A cover is wanted for the electronics end of a joint drive on a legged robot; six per robot, 300 a year. It must keep out dust and splashes and survive a fall.

Heights z run along the drive's axis from its output face. The cover sits on a flange 104 across at z 60, over a spigot of 82.97 that carries an O-ring and ends at z 63. Six M3 screws, evenly spaced on a 96 circle with the first on +x, hold it; a seventh, at (9, 48), holds a cable clip.

Inside, a board 79 across has its top at z 65.1. A socket on it, 16 wide, rises to z 73.6 and faces +y. A 7 mm cable leaves along +y at z 70 through a bought grommet for a 17 × 9 slot, and its plug, 16 × 7.2, must pass too.

The whole drive swings about a line that crosses its axis at z −21. Nothing may reach further than 104 mm from that line.

The swing limit decides the shape. The socket needs the top at about z 77, which is 98 mm from the swing line. A plain cylinder of 50 mm radius there would reach √(98² + 50²) = 110 mm. A cone that narrows to 31 mm radius reaches √(98² + 31²) = 102.8 mm and passes.

It is hollowed first, from 6061 bar held by its outside. Soft jaws that open in the 83 mm bore then hold it while the cone and top are turned; jaws closed on so steep a cone would push the part out. The top is 2 mm thick and the cone a little more, enough for knocks. The inside ends at z 75, which leaves 1.4 mm over the socket.

The 83 mm bore runs straight up past the board, then follows the cone. Its chamfered mouth leads the O-ring in.

Seven seats of 6.5 mm are milled down through the cone to z 61.5, so that every screw clamps a flat 1.5 mm flange. The 17 × 9 mm slot is milled at z 70 for plug and grommet.

The part in FreeCAD (millimetres):

```python
"""Cap."""

import math
import FreeCAD as App
import Part
from FreeCAD import Vector

CLEAR = {2.5: 2.9, 3: 3.4, 4: 4.5, 5: 5.5}
LEAD = 0.5
CABLE_SLOT = (17, 9)
BUSH_L = 14
P_CLIP_W = 6
P_CLIP_REACH = 9
DRUM_R = 52
CAP_Z = 60
TIP_Z = 77
CAP_R = 50
TIP_R = 31
CAP_WALL = 2
CAP_BORE, CAP_SCREW_R, CAP_SEAT_D, CAP_SEAT_Z = 83, 48, 6.5, 61.5
PAD_Z = 63
PAD_T = 0.5
BOARD_Z = PAD_Z + PAD_T
EXIT_Z, EXIT_FROM, BUSH_FROM = 70, 24, 31
P_CLIP_Y = BUSH_FROM + BUSH_L + P_CLIP_W / 2


def polar(r, angle, centre=(0, 0)):
    return (centre[0] + r * math.cos(math.radians(angle)), centre[1] + r * math.sin(math.radians(angle)))


def ring_of(r, count, start=0):
    return [polar(r, start + 360 * k / count) for k in range(count)]


def drill(shape, z, points, d, depth):
    return shape.cut([Part.makeCylinder(d / 2, depth, Vector(x, y, z - depth)) for x, y in points])


def cable_slot(shape, y, centre, depth):
    x, z = centre
    length, width = CABLE_SLOT
    r = width / 2
    half = length / 2 - r
    a, b = Vector(x - half, y, z - r), Vector(x + half, y, z - r)
    c, d = Vector(x + half, y, z + r), Vector(x - half, y, z + r)
    outline = Part.Wire([
        Part.LineSegment(a, b).toShape(),
        Part.Arc(b, Vector(x + half + r, y, z), c).toShape(),
        Part.LineSegment(c, d).toShape(),
        Part.Arc(d, Vector(x - half - r, y, z), a).toShape(),
    ])
    return shape.cut(Part.Face(outline).extrude(Vector(0, depth, 0)))


def chamfered(profile):
    """A turned outline of (r, z) corners; a third number breaks that corner."""
    points = []
    for k, (r, z, *size) in enumerate(profile):
        if not size:
            points.append((r, z))
            continue
        for other in (profile[k - 1], profile[(k + 1) % len(profile)]):
            share = size[0] / math.dist((r, z), other[:2])
            points.append((r + (other[0] - r) * share, z + (other[1] - z) * share))
    return points


def section(profile):
    points = [Vector(r, 0, z) for r, z in chamfered(profile)]
    return Part.Face(Part.makePolygon(points + points[:1]))


CAP_SCREWS, P_CLIP_SCREW = ring_of(CAP_SCREW_R, 6), (P_CLIP_REACH, P_CLIP_Y)
CAP_HOLES = [*CAP_SCREWS, P_CLIP_SCREW]
CAP = [(0, TIP_Z - CAP_WALL), (TIP_R - 1, TIP_Z - CAP_WALL), (CAP_BORE / 2, BOARD_Z + 2), (CAP_BORE / 2, CAP_Z, LEAD), (DRUM_R, CAP_Z),
    (DRUM_R, CAP_SEAT_Z, 0.3), (CAP_R, CAP_SEAT_Z), (TIP_R, TIP_Z), (0, TIP_Z)]

cap = section(CAP).revolve(Vector(0, 0, 0), Vector(0, 0, 1), 360)
cap = drill(cap, TIP_Z, CAP_HOLES, CAP_SEAT_D, TIP_Z - CAP_SEAT_Z)
cap = drill(cap, CAP_SEAT_Z, CAP_HOLES, CLEAR[3], CAP_SEAT_Z - CAP_Z)
cap = cable_slot(cap, EXIT_FROM, (0, EXIT_Z), CAP_R)

result = cap.removeSplitter()
Part.show(result)
```
